Inside a wet laboratory instrument, one part must carry the electrics and keep leaks away from them. Datum: x = 0 at the hose bay's edge, y = 0 at the wall's wet front, z = 0 on the base.

- Base: M4 threads at x 30, 180, 420, y -12. Deck underside: z 256. Side frame: x 463.5; only its 1.5 mm foot and a tab under the deck reach in to x 443. A 2.4 mm cable to the front runs along it at x 457, z 229.
- Behind it, two supplies (159 x 97 x 30 mm, 0.48 kg, from z 5.5): M3 at x 49, 127, 259, 337, z 54.
- Four boards centred at z 195, x 64, 178, 295, 395; M3 patterns 98, 104, 104 and 62 wide, 92 high.
- Cables pass at z 122, x 60, 170, 280, 390, in grommets for 25 mm holes.
- Close the hose bay at x = 0 back to the rear panel (y 80.5), whose 1.5 mm foot starts at y 62. Hoses climb a tower (y 45 to 80.5) to a 25 mm hole at z 374.
- Mains inside: must be earthed. 400 a year.

One sheet can be the shield, the carrier and the earth. I choose 1.5 mm galvanised steel, laser cut and bent; its zinc surface conducts at the screws without masking.

The foot turns toward the wet side. Turned the other way it would lie under the supplies, which start only 5.5 mm above the base, and two of its three screws couldn't be reached. The top edge turns to the rear and meets the deck. Both 22 mm flanges stiffen the long wall.

At the side frame the wall runs on past its flanges. If it ended with them, at x 439, it would leave a slot 24.5 mm wide, nearly as high as the wall, through which a leak can reach the mains. So the flat wall goes on to x 462.5, 1 mm short of the frame. There it stands from z 4.5 to 251.5, 3 mm clear of the frame's foot and of its tab, with a notch in its edge for the cable, 12.5 mm deep and 14 mm high about z 229. The side frame goes on after the wall, from the side, because its tab would stop the wall on the way down.

At the hose bay the sheet turns back as a return and stops 1 mm short of the rear panel. Its lower edge steps up 2 mm over the panel's 1.5 mm foot. Past the deck it narrows and rises into the tower to z 389, 2.5 mm above the hose hole's upper edge, so that a leaking hose drips on its own side.

Holes of 4.2 mm take clinched standoffs for the boards, and 3.4 mm holes the supplies' screws.

The part in build123d (millimetres):

```python
"""Splash wall, in the instrument's coordinates: the brief's datum lies at x 155, y 343, z 21."""

import math
from functools import cache
from build123d import *

DEPTH = 425
FOOT_H = 15
DECK_Z = 282
TOWER_Y = 383
SKIN = 5
UNDER_DECK = DECK_Z - SKIN
PLATE, SHEET, BEND_R = 6, 1.5, 2
BASE_Z = FOOT_H + PLATE
WALL_Y, WALL_X, RETURN_X = 343, (162, 594), 155
WALL_BACK = WALL_Y + SHEET
WALL_SCREWS = [(x, 331) for x in (185, 335, 575)]
WALL_END, NOTCH_X, NOTCH_Z = 617.5, 605, (243, 257)  # 1 mm short of the side frame; the notch lets the cable through
GROMMET_Z, GROMMET_X, GROMMET_HOLE = 143, (215, 325, 435, 545), 25
HOSE_PORT = (120, 395)  # in the tower's front
SUPPLY_X, SUPPLY_Z, SUPPLY_HOLES = (180, 390), 75, ((24, 0), (102, 0))
BOARD_EDGE = 4
WALL_BOARD_Z = 216
AXIS_BOARD = (112, 100)
FLUID_BOARD = (106, 100)
COOLER_BOARD = (70, 100)
FLUID_X = 219
AXIS_X = (333, 450)
COOLER_X = 550
CUT = Mode.SUBTRACT
CENTRE = ((0, 0),)


def shifted(spots, centre):
    return [(u + centre[0], v + centre[1]) for u, v in spots]


def board_holes(size, centre=(0, 0)):
    return shifted([(u * (size[0] / 2 - BOARD_EDGE), v * (size[1] / 2 - BOARD_EDGE)) for u in (-1, 1) for v in (-1, 1)], centre)


def swapped(spots):
    return [(v, u) for u, v in spots]


def outline(points, plane=Plane.XY):
    """A closed sketch through (u, v) or (u, v, corner radius)."""
    with BuildSketch(plane) as sketch:
        with BuildLine():
            Polyline(*[p[:2] for p in points], close=True)
        make_face()
        for p in points:
            if len(p) > 2:
                fillet(sketch.vertices().sort_by_distance((*p[:2], 0))[0], p[2])
    return sketch.sketch


def pattern(draw, spots, plane):
    with BuildSketch(plane) as sketch:
        with Locations(*spots):
            draw()
    return sketch.sketch


def pads(draw, spots, start, end, plane=Plane.XY, mode=Mode.ADD, taper=0):
    """A shape at each spot of the plane, extruded from start to end along its normal."""
    extrude(pattern(draw, spots, plane.offset(start)), abs(end - start), dir=plane.z_dir * math.copysign(1, end - start), taper=taper, mode=mode)


def prism(points, start, end, plane=Plane.XY, mode=Mode.ADD):
    extrude(outline(points, plane.offset(start)), end - start, dir=plane.z_dir, mode=mode)


def drill(d, start, end, spots=CENTRE, plane=Plane.XY):
    pads(lambda: Circle(d / 2), spots, start, end, plane, CUT)


def angle_section(corner, u, v, thick=SHEET):
    """A bent sheet's section from its outer corner, with legs of u and v (signed)."""
    (a, b), s, t = corner, math.copysign(thick, u), math.copysign(thick, v)
    r = max(BEND_R, thick)
    return [(a + u, b), (a, b, r + thick), (a, b + v), (a + s, b + v), (a + s, b + t, r), (a + u, b + t)]


WALL_BOARDS = [(FLUID_BOARD, FLUID_X), (AXIS_BOARD, AXIS_X[0]), (AXIS_BOARD, AXIS_X[1]), (COOLER_BOARD, COOLER_X)]
WALL_STANDOFFS = [s for size, x in WALL_BOARDS for s in board_holes(size, (x, WALL_BOARD_Z))]
SUPPLY_SCREWS = [s for x in SUPPLY_X for s in shifted(SUPPLY_HOLES, (x, SUPPLY_Z))]


@cache
def make_splash_wall():  # its return shuts the electrics off from the hoses' bay
    half, bend, rear, top = (UNDER_DECK - BASE_Z) / 2, BEND_R + SHEET + 1, DEPTH - SHEET - 1, HOSE_PORT[1] + 15
    with BuildPart() as wall:
        prism(angle_section((WALL_BACK, BASE_Z), -22, half), *WALL_X, Plane.YZ)
        prism(angle_section((WALL_Y, UNDER_DECK), 22, -half), *WALL_X, Plane.YZ)
        prism([(WALL_X[1], BASE_Z + bend), (WALL_END, BASE_Z + bend), (WALL_END, NOTCH_Z[0]), (NOTCH_X, NOTCH_Z[0], 3), (NOTCH_X, NOTCH_Z[1], 3), (WALL_END, NOTCH_Z[1]),
               (WALL_END, UNDER_DECK - bend), (WALL_X[1], UNDER_DECK - bend)], -WALL_BACK, -WALL_Y, Plane.XZ)  # between the side frame's foot and tab
        prism(angle_section((RETURN_X, WALL_Y), WALL_X[0] - RETURN_X, bend), BASE_Z + bend, UNDER_DECK - bend)
        prism([(WALL_Y + bend, BASE_Z), (DEPTH - 21, BASE_Z), (DEPTH - 21, BASE_Z + 2), (rear, BASE_Z + 2, 2), (rear, top, 3), (TOWER_Y + 8, top, 3),
               (TOWER_Y + 8, UNDER_DECK - 1, 12), (WALL_Y + bend, UNDER_DECK - 1)], RETURN_X, RETURN_X + SHEET, Plane.YZ)
        drill(4.5, BASE_Z, BASE_Z + SHEET, WALL_SCREWS)
        drill(GROMMET_HOLE, WALL_Y, WALL_BACK, [(GROMMET_Z, x) for x in GROMMET_X], Plane.ZX)
        drill(4.2, WALL_Y, WALL_BACK, swapped(WALL_STANDOFFS), Plane.ZX)  # M3 clinch standoffs
        drill(3.4, WALL_Y, WALL_BACK, swapped(SUPPLY_SCREWS), Plane.ZX)
    return wall.part


result = make_splash_wall()
```
